A robot arm stands on a steel plate, 680 mm square and 30 mm thick, in the middle of a vehicle's welded frame. This beam supports one edge of the plate, 340 mm from the arm's axis, and runs between two cross beams 120 mm high whose facing sides are 680 mm apart. All tops are level, because deck sheets lie on them, and nothing may hang below the cross beams. If the two edge beams carried everything, the arm's 7 kN m peak and its 665 kg would put 14 kN on the middle of one. It may give 0.15 mm there, since any tilt is magnified at the arm's tip. The halls are dry but dusty. We need 40 a year.

Stiffness sizes this beam, not strength. I take square S355 box tube, 120 x 120 x 5, with a second moment of 4.85 million mm⁴. Under 14 kN at mid-span, as if its ends only rested, it bends by 14,000 × 680³ / (48 × 210,000 × 4.85 million) = 0.09 mm, at a stress of only 29 MPa. Shear adds about 0.03 mm. A 60 x 60 x 5 tube has about a tenth of that second moment and would bend by over 0.8 mm.

The full 120 mm height also matches the cross beams, so the ends can be welded all round: to their flat sides, and into their rounded corners at top and bottom. Both ends are sawn square at 680 mm. There are no holes: the plate is welded along one flank and the deck only rests on top. Sawing stock tube needs no tooling, and paint goes on after the frame is welded.

CAD program (build123d, mm):

```python
"""Plate beam, lying along x. The origin is the middle of its top face, 400 mm from the arm's axis."""

import math
from build123d import *

SHEET = 2
DECK_Z, DECK_T = 470, 5
FRAME_TOP = DECK_Z - DECK_T
HALF_L = 1500
HALF_W = 750
SKIRT_SCREW_X = (400, 1220)
SKIRT_SCREW_Z = (400, 165)
BEAM, WIDE_BEAM, LIGHT_BEAM, SEAT_TUBE = (60, 120, 5), (120, 120, 5), (60, 60, 5), (160, 80, 6)  # wide, high, wall
SIDE_BEAM_HALF = 1400
DRIVE_BEAM_Y = 260
NOSE_HALF = 650
LOWER_BEAM_X = (370, 1340)  # battery and transformer slide out sideways between the lower beams
RAIL_FROM = -583
RAIL_TO = 1340
RAIL_TOP = 1288
RAIL_W = 40
RAIL_WALL = 2.5
TOP_RAIL_H = 60
LOW_RAIL_H = 30
REAR_RAIL_HALF = 575
CABINET = (395, 545, 90, 955)
CHILLER = (310, 630, 120, 953)
SUB = Mode.SUBTRACT


def both(v):
    return -v, v


def prism(face, axis, a, b, mode=Mode.ADD, at=Location()):
    """An outline in (y, z), (x, z) or (x, y), extruded from a to b along X, Y or Z."""
    plane = {"X": Plane.YZ.offset(a), "Y": Plane.XZ.offset(-b), "Z": Plane.XY.offset(a)}[axis]
    add([at * Solid.extrude(plane * f, plane.z_dir * (b - a)) for f in face.faces()], mode=mode)


def outline(corners):
    """A flat face from (x, y) or (x, y, radius) corners."""
    edges, ends = [], []
    for k, c in enumerate(corners):
        a, p, b = (Vector(q[0], q[1]) for q in (corners[k - 1], c, corners[(k + 1) % len(corners)]))
        u, v, r = (a - p).normalized(), (b - p).normalized(), c[2] if len(c) > 2 else 0
        half = math.radians(u.get_angle(v)) / 2
        ends.append((p + u * (r / math.tan(half)), p + v * (r / math.tan(half)), r and p + (u + v).normalized() * (r / math.sin(half) - r)))
    for (start, end, middle), following in zip(ends, ends[1:] + ends[:1]):
        if middle != 0:
            edges.append(Edge.make_three_point_arc(start, middle, end))
        if (following[0] - end).length > 1e-6:
            edges.append(Edge.make_line(end, following[0]))
    return Face(Wire(edges))


def rect(xs, ys, r=0):
    return outline([(xs[0], ys[0], r), (xs[1], ys[0], r), (xs[1], ys[1], r), (xs[0], ys[1], r)])


SIDE_Y = HALF_W - SHEET - BEAM[0] / 2
INSIDE_Y = SIDE_Y - BEAM[0] / 2
BEAM_UNDER = FRAME_TOP - BEAM[1]
MAIN_X, END_X = SKIRT_SCREW_X
NOSE_X = HALF_L - SHEET - BEAM[0] / 2
ARM_PLATE_HALF = MAIN_X - WIDE_BEAM[0] / 2
LOWER_TOP = SKIRT_SCREW_Z[1] + LIGHT_BEAM[1] / 2
SEAT_FROM = DRIVE_BEAM_Y - BEAM[0] / 2
TUBES = {  # section and length
    "Side beam": (BEAM, 2 * SIDE_BEAM_HALF), "Lower beam": (LIGHT_BEAM, LOWER_BEAM_X[1] - LOWER_BEAM_X[0]), "Frame post": (LIGHT_BEAM, BEAM_UNDER - LOWER_TOP),
    "Main cross beam": (WIDE_BEAM, 2 * INSIDE_Y), "End cross beam": (BEAM, 2 * INSIDE_Y), "Plate beam": (WIDE_BEAM, 2 * ARM_PLATE_HALF),
    "Drive beam": (BEAM, END_X - MAIN_X - (BEAM[0] + WIDE_BEAM[0]) / 2), "Nose arm": (BEAM, NOSE_X - END_X - BEAM[0]), "Nose beam": (BEAM, 2 * NOSE_HALF),
    "Wheel seat": (SEAT_TUBE, SIDE_Y + 22 - SEAT_FROM), "Cabinet foot": ((40, CABINET[2], 3), CABINET[1]),
    "Top rail": ((RAIL_W, TOP_RAIL_H, RAIL_WALL), RAIL_TO - RAIL_FROM), "Low rail": ((RAIL_W, LOW_RAIL_H, RAIL_WALL), RAIL_TO - RAIL_FROM - TOP_RAIL_H),
    "Rail post": ((RAIL_W, TOP_RAIL_H, RAIL_WALL), RAIL_TOP - DECK_Z), "Chiller bearer": ((RAIL_W, LOW_RAIL_H, RAIL_WALL), 2 * CHILLER[0] - 12),
    "Rear top rail": ((RAIL_W, TOP_RAIL_H, RAIL_WALL), 2 * REAR_RAIL_HALF), "Rear low rail": ((RAIL_W, LOW_RAIL_H, RAIL_WALL), 2 * REAR_RAIL_HALF),
}
MITRED = ("Top rail", "Rail post")  # at their -x end


def tube_radius(wall):
    return 2 * wall


def box_tube(name):
    (w, h, wall), length = TUBES[name]
    r = tube_radius(wall)
    prism(rect(both(w / 2), (-h, 0), r) - rect(both(w / 2 - wall), (wall - h, -wall), r - wall), "X", *both(length / 2))
    if name in MITRED:
        prism(outline([(-length / 2, 0), (-length / 2, -h), (h - length / 2, -h)]), "Y", *both(w), SUB)


name = "Plate beam"

with BuildPart() as tube:
    box_tube(name)

result = tube.part
```
